- This gear turns the nut tube of a lead screw and passes the screw's thrust to two bearings.
- Datum: tube axis, upper face of the lower thrust bearing. The upper bearing's face lies 4 mm higher. The bearings' turning washers are 5 mm inside and 9.8 mm outside; the fixed parts around them must not be touched.
- Tube: brass, 5 mm outside. It must not slip or slide in the gear.
- Mating pinion: stainless steel, module 0.5, 20 teeth, 20° pressure angle, 10 mm away. Its teeth run from 0.5 to 3.5 mm above the datum. The ratio is 1:1.
- The housing leaves a bore of 11.8 mm.
- Speed 600 rpm, torque up to 22 N mm, thrust 300 N in a hard landing.
- Two a year, with no regular oiling.

Thrust, not torque, is the heavy load: at the pitch circle the teeth carry only 22 / 5 = 4.4 N. Brass C360 suits both jobs. It turns and hobs cleanly, solders to the brass tube and runs well against a steel pinion.

- **Teeth:** 20 of module 0.5, 3 mm wide, match the pinion. They are cut 0.05 mm thin for backlash.
- **Collars:** 8.4 mm across, one on each side. They press only on the turning washers and keep the teeth off the fixed parts. They are smaller than the 8.75 mm root circle, so the hob runs out freely.
- **Length:** 3.9 mm over the collars leaves 0.1 mm of end play between the bearings.
- **Bore:** 5.03 mm leaves a thin gap for solder. Over the full length, 300 N shears the joint at about 5 MPa.

The blank is turned and bored first, then hobbed.

The part in CadQuery (millimetres):

```python
"""Nut gear. The teeth start at z = 0, which is 0.5 mm above the brief's datum; a collar on each side bears on a thrust bearing."""

from math import acos, cos, pi, radians, sin, tan
import cadquery as cq

MODULE, TEETH, GEAR_W, BACKLASH = 0.5, 20, 3, 0.05
GEAR_COLLAR, COLLAR_H, END_PLAY = 8.4, 0.5, 0.1
SPINDLE_SEAT = 5.03


def gear_section():
    """Involute teeth of 20 degrees, with one tooth on +x."""
    pitch = MODULE * TEETH / 2
    base, root, tip = pitch * cos(radians(20)), pitch - 1.25 * MODULE, pitch + MODULE
    involute = lambda r: tan(acos(base / r)) - acos(base / r)
    half = lambda r: (pi * MODULE / 2 - BACKLASH) / (2 * pitch) + involute(pitch) - involute(max(r, base))
    at = lambda r, angle: (r * cos(angle), r * sin(angle))
    section = cq.Workplane("XY").moveTo(*at(root, -half(root)))
    for k in range(TEETH):
        a, step = 2 * pi * k / TEETH, 2 * pi / TEETH
        section = (
            section.lineTo(*at(base, a - half(base)))
            .threePointArc(at(pitch, a - half(pitch)), at(tip, a - half(tip)))
            .threePointArc(at(tip, a), at(tip, a + half(tip)))
            .threePointArc(at(pitch, a + half(pitch)), at(base, a + half(base)))
            .lineTo(*at(root, a + half(root)))
            .threePointArc(at(root, a + step / 2), at(root, a + step - half(root)))
        )
    return section.close()


collars = (
    cq.Workplane("XY")
    .workplane(offset=-COLLAR_H)
    .circle(GEAR_COLLAR / 2)
    .extrude(GEAR_W + 2 * COLLAR_H - END_PLAY)
)

gear = (
    gear_section()
    .extrude(GEAR_W)
    .union(collars)
    .faces(">Z")
    .workplane()
    .hole(SPINDLE_SEAT)
)

result = gear
```
